- Product: a bait boat whose hopper swings on two small spring hinges. Each hinge has two leaves, one on the deck and one under the hopper.
- Datum: the pin's axis (x along it from the hinge's middle, y away from it). Pin 3.6 mm.
- Seats: flat ABS, 3.1 mm below the axis for the deck and 3.1 mm above it for the hopper, from y 4.5 to 17.5 and 40 mm long. Each has two 3.4 mm holes at x ±13, y 11, with nuts on the far side.
- Spring: sits on the pin within x ±5.6. Its 0.8 mm legs lie on the leaves' inner faces out to y 10.5.
- Motion: leaves parallel when shut, 115.5° apart when open.
- Load: hopper and bait, 21 N over two hinges.
- Wet, never oiled.
- 80,000 leaves a year.

Eighty thousand leaves justify a progressive tool, and one shape for deck and hopper means only one such tool. The knuckles are therefore offset: 6.5 mm wide, from x -19 to -12.5 and from 5.7 to 12.2. A second leaf turned over fits between them with gaps of 0.3 mm, and 11.4 mm stay free in the middle for the spring.

The leaf is stamped from 1.2 mm stainless 304, which needs no coating in the wet. Each knuckle is curled through 300° to an outer radius of 3.1 mm, level with the seat. Its bore is 3.8 mm, loose on the pin. One knuckle carries about 5 N: 5 x 2.5 / (6.5 x 1.2² / 6) = 8 MPa, so the curl needs no weld.

Shut, the two leaves lie 3.8 mm apart, which leaves room for both spring legs. Two 3 mm holes take pressed-in M3 studs, so no screw head stands in that gap. The outer corners have a radius of 1.5 mm.

The part in FreeCAD (millimetres):

```python
"""Hinge leaf. The pin's axis is X; the leaf lies under it and points forward."""

import FreeCAD as App
import Part
from FreeCAD import Vector

SIDES = (-1, 1)  # port, starboard
HINGE_L = 38
LEAF_T, KNUCKLE_R, KNUCKLE_W, KNUCKLE_GAP, CURL, LEAF_FROM, LEAF_TO, LEAF_R = 1.2, 3.1, 6.5, 0.3, 300, 4, 17, 1.5
STUD_X = 13
STUD_Y = 11
STUD_D = 3
KNUCKLES = (-HINGE_L / 2, HINGE_L / 2 - 2 * KNUCKLE_W - KNUCKLE_GAP)  # where each knuckle of a leaf begins

flat = Part.makeBox(HINGE_L, LEAF_TO - LEAF_FROM, LEAF_T, Vector(-HINGE_L / 2, LEAF_FROM, -KNUCKLE_R))
corners = [e for e in flat.Edges if e.BoundBox.ZLength > LEAF_T / 2 and e.CenterOfMass.y > LEAF_TO - 0.01]
flat = flat.makeFillet(LEAF_R, corners)

knuckles = []
for x in KNUCKLES:
    knuckles.append(Part.makeBox(KNUCKLE_W, LEAF_FROM, LEAF_T, Vector(x, 0, -KNUCKLE_R)))
    profile = Part.makePolygon([
        Vector(x, 0, -KNUCKLE_R),
        Vector(x + KNUCKLE_W, 0, -KNUCKLE_R),
        Vector(x + KNUCKLE_W, 0, -KNUCKLE_R + LEAF_T),
        Vector(x, 0, -KNUCKLE_R + LEAF_T),
        Vector(x, 0, -KNUCKLE_R),
    ])
    knuckles.append(Part.Face(profile).revolve(Vector(0, 0, 0), Vector(-1, 0, 0), CURL))

leaf = flat.multiFuse(knuckles)
for s in SIDES:
    leaf = leaf.cut(Part.makeCylinder(STUD_D / 2, LEAF_T + 2, Vector(s * STUD_X, STUD_Y, -KNUCKLE_R - 1)))

result = leaf.removeSplitter()
Part.show(result)
```
